The rim and hub of a wheelbarrow's single wheel, between a pneumatic tyre and two ball bearings.

- Datum: the wheel's middle plane and axis.
- Tyre 4.00-8 with inner tube: bead seat 202 mm in diameter, 62 mm between flanges 11 mm high, and a well to get the beads over. The tube's bent car valve has an 8 mm stem and must be reachable from the side.
- Bearings 42 mm in diameter and 12 mm wide, outer faces 42 mm to each side of the datum.
- The fork is 128 mm wide inside.
- Load: up to 2.7 kN on the wheel, and 2.5 bar in the tyre.
- Rain, grit and hot sun.
- 20,000 a year; low cost matters more than low weight.

At this volume one injection moulding replaces a welded rim and a machined hub. The air pressure calls for stiffness, so the material is PP-GF30.

The flanges are 6 mm thick with a 4.5 mm radius at the heel, where the pressure bends them. The well is 172 mm across at its floor. Twelve long and twelve short ribs on each side support the bed from a 3.5 mm web. They are thinner than the walls, to limit sink marks.

The hub is 88 mm long. Its bearing seats are 41.8 mm, so the bearings press in 0.2 mm tight, a hoop strain of about 0.5 %. Stop ribs inside set their depth. The seats have no draft, so that they grip.

Slides form the tyre's bed and the 10 mm valve hole, and a window in the web lets the stem turn out. Filling from the middle keeps knit lines out of the hub. Lasting pressure in hot sun has to be tested.

CAD program (FreeCAD, mm):

```python
"""Rim."""

import FreeCAD as App
import Part
from FreeCAD import Vector
from math import radians, sin, tan

BEARING_D = 42
BEARING_W = 12
BEAD_D, RIM_W, FLANGE_H = 202, 62, 11
FLANGE_T, HEEL_R = 6, 4.5  # the flange bears the tyre's pressure
SEAT_T, RIM_WALL, WEB_T = 5.5, 4.2, 3.5  # under the bead, round the well, and between the ribs
RIB_T, RIBS, DRAFT = 2.7, 12, 0.6
WELL_R, WELL_FLOOR, WELL_W, WELL_CORNER = 86, 18, 38, 7  # the well that lets the tyre over the flange
RING_Z, RIB_DIP = 32, 27  # heights above the middle of the web
HUB_L, HUB_D, HUB_FIT, HUB_LIP = 88, 49, 0.2, 2  # fit: how tight the bearings sit; lip: how far the hub stands beyond them
GATE_T, GATE_HOLE = 1.6, 25  # the diaphragm that fills the hub, and the hole where its sprue stood
STOP_W, STOP_H = 2, 2  # ribs in the hub that the bearings are pressed against
VALVE_D, VALVE_HOLE = 8, 10  # the tube's bent car valve comes square through the middle of the well's floor
VALVE_R = 68
WINDOW_W = 12
BEARING_FACE = HUB_L / 2 - HUB_LIP
O, X, Z = Vector(0, 0, 0), Vector(1, 0, 0), Vector(0, 0, 1)


def rim_bed():
    """Half of the face that the tyre and tube lie on, from the middle of the well to the flange's tip."""
    bead, tip, edge = BEAD_D / 2, BEAD_D / 2 + FLANGE_H, RIM_W / 2
    return [(WELL_R, 0), (WELL_R, WELL_FLOOR / 2), (bead, WELL_W / 2), (bead, edge), (tip - 2, edge + 0.5), (tip, edge + 2)]


def valve_pin():
    """The valve's hole, from the well to the window."""
    return Part.makeCylinder(VALVE_HOLE / 2, 4 * RIM_WALL, Vector(WELL_R - 2 * RIM_WALL, 0, 0), X)


def drafted_block(start, length, width, height):
    """A block that stands on the XY plane, runs from start along X and narrows upwards on all four sides."""
    inset = height * slope
    block = Part.makeWedge(
        start, 0, -width / 2, inset - width / 2, start + inset,
        start + length, height, width / 2, width / 2 - inset, start + length - inset,
    )
    return block.rotated(O, X, 90)


def polar_array(shape, turn):
    """Copies of the shape round the axle, one for each rib."""
    return [shape.rotated(O, Z, turn + i * 360 / RIBS) for i in range(RIBS)]


def rounded_face(outline, radii):
    """A face on the XZ plane within a closed outline, its corners rounded by the radii given for them."""
    points = [Vector(x, 0, z) for x, z in outline]
    edges, last = [], points[0]
    for key, before, corner, after in zip(outline[1:], points, points[1:], points[2:]):
        if key in radii:
            radius = radii[key]
            back, ahead = (before - corner).normalize(), (after - corner).normalize()
            angle = back.getAngle(ahead) / 2
            first = corner + back * (radius / tan(angle))
            middle = corner + (back + ahead).normalize() * (radius / sin(angle) - radius)
            end = corner + ahead * (radius / tan(angle))
            edges.append(Part.LineSegment(last, first).toShape())
            edges.append(Part.Arc(first, middle, end).toShape())
            last = end
        else:
            edges.append(Part.LineSegment(last, corner).toShape())
            last = corner
    edges.append(Part.LineSegment(last, points[0]).toShape())
    return Part.Face(Part.Wire(edges))


slope, half = tan(radians(DRAFT)), HUB_L / 2
bead, tip = BEAD_D / 2, BEAD_D / 2 + FLANGE_H
face = RIM_W / 2 + FLANGE_T
web, ring, under_seat = WEB_T / 2, WELL_R - RIM_WALL, bead - SEAT_T
at_seat, at_ring = WELL_W / 2 + RIM_WALL / 3, WELL_FLOOR / 2 + 2 * RIM_WALL / 3  # the outside of the well's wall
hub, seat, stop = HUB_D / 2, (BEARING_D - HUB_FIT) / 2, BEARING_FACE - BEARING_W
root = RIB_T + 2 * RING_Z * slope

edge = [
    (hub - 0.5, BEARING_FACE), (hub - 0.5, 0), (ring + 1, 0), (ring + 1, at_ring - 2),
    (under_seat + 1, at_seat - 2), (bead, face - 0.5), (ring + 1, RING_Z - 0.5),
]
edge = [Vector(x, 0, z) for x, z in edge]
dip = Part.Arc(edge[-1], Vector((ring + hub) / 2, 0, RIB_DIP), edge[0]).toShape()
rib_face = Part.Face(Part.Wire(Part.makePolygon(edge).Edges + [dip]))
rib_space = rib_face.rotated(O, Z, -90).revolve(O, Z, 180)

ribs = []  # long ones from the hub's end to the flange, short ones between them
for start, turn in ((hub - 1, 180 / RIBS), (ring + 0.5, 0)):
    rib = drafted_block(start, bead - start, root, half).common(rib_space)
    ribs += polar_array(rib, turn)

stop_l = 2 * STOP_H + 1
stops = polar_array(drafted_block(seat - stop_l / 2, stop_l, STOP_W + 2 * stop * slope, stop), 0)

section = [
    *rim_bed(), (tip, face + 1), (tip - 2, face + 1), (tip - 3, face),  # flange with its raised edge
    (bead - 0.5, face), (under_seat + 0.2, face - 7), (under_seat, at_seat),
    (ring + RIB_T + 0.3, at_ring), (ring + RIB_T, RING_Z), (ring, RING_Z), (ring - RING_Z * slope, web),  # ring
    (hub + half * slope, web), (hub, half),
    (seat + 0.5, half), (seat, BEARING_FACE), (seat, stop),  # lead-in and seat for a 6004 bearing, without draft so that it grips
    (seat - stop * slope, GATE_T / 2), (GATE_HOLE / 2, GATE_T / 2), (GATE_HOLE / 2, 0),
    (WELL_R, 0),
]
corners = [*rim_bed()[1:4], (under_seat, at_seat), (ring + RIB_T + 0.3, at_ring), (ring - RING_Z * slope, web)]
radii = dict(zip(corners, (WELL_CORNER, HEEL_R, HEEL_R, RIM_WALL / 3, RIM_WALL / 3, RIM_WALL / 3)))

window_l = ring - VALVE_R + VALVE_D / 2
window = Part.makeBox(
    window_l, WINDOW_W, 2 * WEB_T,
    Vector(ring - RIM_WALL / 3 - window_l, -WINDOW_W / 2, -WEB_T),
)
upright = [e for e in window.Edges if abs(e.tangentAt(e.FirstParameter).z) > 0.9]
window = window.makeFillet(WEB_T, upright)

rim = rounded_face(section, radii).revolve(O, Z, 360)
rim = rim.multiFuse(ribs + stops).removeSplitter()
rim = rim.fuse(rim.mirror(O, Z)).removeSplitter()
rim = rim.cut(window).cut(valve_pin())

result = rim
Part.show(result)
```
